- Needed: the lower half of a spinning atomiser that throws liquid off its rim as droplets. 2,000 a year.
- Datum: the shaft axis at the disc's underside, z up.
- Shaft: 6 mm with a flat 0.5 mm deep, coming from above and ending at z = 8, with an M3 thread in its end.
- Liquid: 2 l/min of crop spray, falling 19 mm from the axis.
- Cover: acetal, 88 mm across, with a 52 mm eye. Its inner cone runs from z = 3.6 at the rim to z = 10 at the eye; it is 1.8 mm thick and has six holes of about 2.7 mm on a 33 mm radius. It must stay on at full speed.
- Speed up to 15,000 rpm; the motor gives 0.13 N·m continuously.

At 15,000 rpm the 88 mm rim moves at 69 m/s, so the disc must be light, balanced and alike from piece to piece. Injection-moulded acetal does that, takes up little water and welds to its cover. Spin stress is only about 3 MPa, double that at the centre hole.

Liquid landing on a smooth dish would slip. Eighteen vanes, 1.2 mm thick, bring it up to speed. That costs 0.033 kg/s × 1,571 rad/s × 0.044² m² = 0.10 N·m, inside the motor's 0.13.

The dish's rim rises to 2.6 mm and leaves a 1 mm gap under the cover for the liquid. Six studs stand on vanes and pass through the cover's holes, to be melted ultrasonically. Studs flush with the cover's outside, at z = 9.2, would leave nothing to form heads from, and the cover could fly off at speed. So they run on to z = 11: the extra 1.8 mm gives each a head about 4 mm across and 0.8 mm thick.

The hub holds the shaft over 6 mm with a matching flat. An M3 screw from below sits in a hollow under the hub, which also keeps the wall thin for moulding.

The part in CadQuery (millimetres):

```python
"""Spray disc."""

import cadquery as cq

CLEAR = {3: 3.4, 4: 4.5, 5: 5.5, 6: 6.6, 8: 9}  # ISO 273 clearance holes
DISC_D = 88
DISC_SHAFT = 6
DISC_RIM, DISC_GAP, DISC_EYE_D, DISC_EYE_Z, DISC_WALL = 2.6, 1, 52, 10, 1.8  # the liquid leaves by the gap between disc and cover
DISC_VANES = 18
DISC_STUDS = 6
DISC_STUD_R = 33
DISC_STUD_D = 2.6


def turned(*corners):
    """A solid of revolution about z through (radius, z) corners."""
    return cq.Workplane("XZ").polyline(corners).close().revolve(360, (0, 0, 0), (0, 1, 0))


DISC_SEAT = 8  # the shaft's end, above the disc's underside


def disc_room():
    return turned((0, 0), (9, 0), (4, DISC_SEAT - 2), (0, DISC_SEAT - 2))


def disc_cone():
    """The room under the cover. Spin presses the film against the cover's cone, and out to its rim."""
    rim = DISC_RIM + DISC_GAP
    return turned((0, 0), (DISC_D / 2 - 1, 0), (DISC_D / 2 - 1, rim), (DISC_EYE_D / 2, DISC_EYE_Z), (0, DISC_EYE_Z))


def disc_studs():
    stud = cq.Solid.makeCone(DISC_STUD_D / 2 + 0.1, DISC_STUD_D / 2, DISC_EYE_Z)
    return (
        cq.Workplane("XY", origin=(0, 0, 1))
        .polarArray(DISC_STUD_R, 180 / DISC_VANES, 360, DISC_STUDS, rotate=False)
        .eachpoint(lambda loc: stud.moved(loc))
    )


rim = DISC_D / 2
disc = turned((0, 0), (rim, 0), (rim - 0.1, DISC_RIM), (10.5, DISC_WALL), (5.4, DISC_SEAT), (5.2, DISC_SEAT + 6), (0, DISC_SEAT + 6))  # a shallow dish

vane = (
    cq.Workplane("XZ")
    .polyline([(DISC_EYE_D / 2 - 4, 1), (rim - 2, 1), (rim - 2.2, DISC_EYE_Z), (DISC_EYE_D / 2 + 2, DISC_EYE_Z)])
    .close()
    .extrude(1.2 / 2, both=True)
)
cone = disc_cone()
for k in range(DISC_VANES):
    disc = disc.union(vane.rotate((0, 0, 0), (0, 0, 1), (k + 0.5) * 360 / DISC_VANES).intersect(cone))

disc = disc.union(disc_studs())  # they stand 1.8 above the cover, to be melted into heads
disc = disc.cut(disc_room())

# for the shaft with its flat
shaft = (
    cq.Sketch()
    .circle(DISC_SHAFT / 2)
    .push([(DISC_SHAFT - 0.5, 0)])
    .rect(DISC_SHAFT, DISC_SHAFT, mode="s")
    .reset()
)
disc = disc.cut(cq.Workplane("XY", origin=(0, 0, DISC_SEAT)).placeSketch(shaft).extrude(6))
disc = disc.cut(cq.Workplane("XY").circle(CLEAR[3] / 2).extrude(DISC_SEAT + 6))

result = disc
```
